The first bone of a prosthetic middle finger has a hard plastic gripping face, and objects pressed on it with a few newtons must not slide. That face is flat over 14 mm of its width and 14.4 mm of its length. At the knuckle end the bone slopes away at 33° from the square, at the other end at 52.5°, and the neighbouring pieces fold up against both slopes when the finger closes. The 52.5° slope is 14.8 mm long from the joint's pin to the edge of the flat; the next bone, with its own pad, covers only the first 12 mm of it. Sweat and frequent wiping are normal. The workshop makes ten a year.

A flat piece of 1 mm rubber, cut from sheet and glued on, gives the grip without a mould.

It is 14 mm wide, which covers the flat and leaves the rounded edges bare. Its length is 13.2 mm. At the knuckle end it stops 0.8 mm short of the edge: the 33° slope, carried on through 1 mm of rubber, would need 0.65 mm, so the neighbour can fold up without catching the pad. At the other end it stops 0.4 mm short. The 52.5° slope, carried on, would need 1.3 mm, but the next bone ends 2.8 mm before that slope's edge and so doesn't reach the pad. The corners have a 1 mm radius, so that they don't lift.

The part in CadQuery (millimetres):

```python
"""Long finger base pad. x = 0 lies on the knuckle's pin, 5.8 mm beyond the edge of the flat, and the fingertip lies toward -x; the side at z = 0 is glued."""

import math
import cadquery as cq

FINGER_FRONT = 9
TONGUE_SLOPE, FORK_SLOPE = 52.5, 33  # the two faces of a joint's notch
PAD_T = 1
PAD_W = 14
PAD_INSET = 0.8
SEGMENT = {"Finger base": 29, "Long finger base": 32, "Finger middle": 26, "Long finger middle": 30, "Short finger middle": 23, "Fingertip": 24, "Short fingertip": 22}


def tan(angle):
    return math.tan(math.radians(angle))


def pad_span(length):
    return -length + FINGER_FRONT * tan(TONGUE_SLOPE) + PAD_INSET / 2, -FINGER_FRONT * tan(FORK_SLOPE) - PAD_INSET


length = SEGMENT["Long finger base"]
start, end = pad_span(length)

result = (
    cq.Workplane("XY")
    .center((start + end) / 2, 0)
    .rect(end - start, PAD_W)
    .extrude(PAD_T)
    .edges("|Z")
    .fillet(1)
)
```
